This is the cover over the battery and camera bays of a survey drone, opened at every battery change. Datum: centre of the opening's rear edge, on the ledge; y forward, z up.

- **Opening:** half width 70 mm from y 0 to 158, 62.5 at y 206, 60 at y 310. This line is the middle of the seam: the fuselage and the next hatch stand 0.35 mm outside it. Its corners have radii of 5 mm at the rear, 90 at the bends and 34 at the front.
- **Outside:** continues the fuselage's back, which crowns at z 28 near y 100 and z 22 at y 260.
- **Rear:** a tongue 40 mm wide and 2 mm thick is bonded below, from y −8 to 22, and hooks under the next hatch.
- **Front:** a latch case 16 mm wide, y 282 to 309, on a plate 36 mm wide from y 266, whose top is at z 6.8. The bolt's rod, Ø2.4, draws back to y 274.5.
- **Antenna:** foot Ø27 at y 135, standing on a 34 × 44 mm plate whose top is at z 20.

Suction reaches about 9 N. Keep it light, for 600 a year.

The hatch has to match a doubly curved back and weigh little, so it is steam moulded in the same foam as the fuselage. At this volume a foam tool is reasonable.

I hollow it from below to a skin of about 4.3 mm, with side walls of 4.2 mm standing on the ledge. The outline leaves a gap of 0.7 mm all round, so that it lifts out freely.

Three places stay thicker. Above the antenna's plate the foam is solid, with a Ø27.6 hole for the foot. At the rear a pad gives the tongue a bond. At the front a pad takes the latch plate at z 6.8.

The latch case passes through a 16 mm wide opening. A 3.2 mm slot behind it gives the rod room to draw back. All recesses open downward or run straight through, so the core draws out in one direction.

The model, in CadQuery:

```python
"""Front hatch. Here y runs forward from the wing's leading edge and z up from the floor; the brief's datum lies at y -170, z 226."""

import math
import cadquery as cq

NOSE_JOINT, TAIL_END = 168, -790
JOINT_ROW = (NOSE_JOINT, 83, 106.5, 240, 168, 3, 4)
FUSELAGE_ROWS = [JOINT_ROW, (90, 85.5, 106, 248, 169, 3, 4.2), (10, 86, 106, 252.5, 170, 3, 4.3), (-70, 86, 107, 254, 171, 3, 4.3),
                 (-150, 85.5, 111, 253, 173, 3, 4.2), (-230, 83.5, 117, 250.5, 177, 3, 4), (-310, 76.5, 125, 247, 182, 2.9, 3.6),
                 (-390, 65.5, 133.5, 242.5, 186, 2.8, 3.3), (-470, 54, 141.5, 237.5, 189, 2.7, 3), (-550, 43, 149, 232.5, 191, 2.7, 2.9),
                 (-630, 34.5, 158, 229, 194, 2.8, 2.9), (-710, 30.5, 165, 226.5, 195, 3.1, 3.1), (TAIL_END, 29, 167, 224.5, 196, 3.6, 3.6)]
HULL = 4.3
SHELL = 4.2
LEDGE_Z = 226
SEAM = 0.35
HATCH_FRONT = 140
HATCH_SPLIT = -170
FRONT_HATCH = [(70, HATCH_SPLIT, 5), (70, -12, 90), (62.5, 36, 90), (60, HATCH_FRONT, 34)]
TONGUE = (40, -178, -148)  # width, from, to
CATCH = (16, 112, 139)
CATCH_Z = 232.8
BOLT_TRAVEL = 3.5
BOLT_ROD = (2.4, 108)
CATCH_PLATE = (36, 96)
ANTENNA = (27, 23, 52)
FRONT_ANTENNA = (-35, 246)
ANTENNA_PLATE = (34, 44)
Z = cq.Vector(0, 0, 1)


def profile(corners, z, grow=0):
    """An outline at height z from corners (x, y, radius) in anticlockwise order, its edges moved outward by grow."""
    points = [cq.Vector(x, y, 0) for x, y, _ in corners]
    outline = cq.Workplane("XY", origin=(0, 0, z))
    for k, (point, corner) in enumerate(zip(points, corners)):
        come = (point - points[k - 1]).normalized()
        go = (points[(k + 1) % len(points)] - point).normalized()
        turn = math.atan2(come.cross(go).z, come.dot(go))
        out = (come + go).normalized().cross(Z)
        point = point + out * (grow / math.cos(turn / 2))
        radius = corner[2] + math.copysign(grow, grow * turn)
        leg = radius * abs(math.tan(turn / 2))
        rise = math.copysign(radius / math.cos(turn / 2) - radius, turn)
        start, middle, end = point - come * leg, point - out * rise, point + go * leg
        outline = outline.lineTo(start.x, start.y) if k else outline.moveTo(start.x, start.y)
        outline = outline.threePointArc((middle.x, middle.y), (end.x, end.y))
    return outline.close()


def both(half):
    """A whole outline from its right half, listed from the rear forward."""
    return [*half, *((-x, *rest) for x, *rest in half[::-1])]


def hoop(row, grow=0):
    """One section of the fuselage."""
    y, half, belly, back, mid, n_above, n_below = row
    points = []
    for k in range(32):
        c, s = math.cos(math.radians(k * 11.25 - 146.25)), math.sin(math.radians(k * 11.25 - 146.25))
        n, high = (n_above, back - mid) if s > 0 else (n_below, mid - belly)
        reach = (abs(c) ** n + abs(s) ** n) ** (-1 / n)
        points.append(cq.Vector(reach * c * (half + grow), y, mid + reach * s * (high + grow)))
    return cq.Wire.assembleEdges([cq.Edge.makeSpline(points, periodic=True, parameters=list(range(33)))])


def fuselage(grow=0):
    return cq.Workplane(obj=cq.Solid.makeLoft([hoop(row, grow) for row in FUSELAGE_ROWS]))


def slab(width, y0, y1, z0, z1):
    """A block over width, from and to."""
    return cq.Workplane("XY", origin=(0, y0, z0)).box(width, y1 - y0, z1 - z0, centered=(True, False, False))


y, z = FRONT_ANTENNA
width, start, end = CATCH
wide, long = ANTENNA_PLATE

room = (
    fuselage(-HULL)
    .intersect(profile(both(FRONT_HATCH), LEDGE_Z - 1, -SEAM - SHELL).extrude(50))
    .cut(slab(wide, y - long / 2, y + long / 2, z, 270))
    .cut(slab(TONGUE[0], TONGUE[1], TONGUE[2] - 8, 220, 270))
    .cut(slab(CATCH_PLATE[0], CATCH_PLATE[1], HATCH_FRONT, CATCH_Z, 270))
)

hatch = (
    fuselage()
    .intersect(profile(both(FRONT_HATCH), LEDGE_Z, -SEAM).extrude(50))
    .cut(room)
    .cut(cq.Workplane("XY", origin=(0, y, 220)).circle(ANTENNA[0] / 2 + 0.3).extrude(50))
)

# Latch: its plate, its case, and the slot for the bolt's rod
hatch = (
    hatch
    .cut(slab(CATCH_PLATE[0], CATCH_PLATE[1], HATCH_FRONT, 220, CATCH_Z))
    .cut(slab(width, start, HATCH_FRONT, 220, 260))
    .cut(slab(3.2, BOLT_ROD[1] - BOLT_TRAVEL - 0.5, start + 1, 220, 260))
)

result = hatch
```
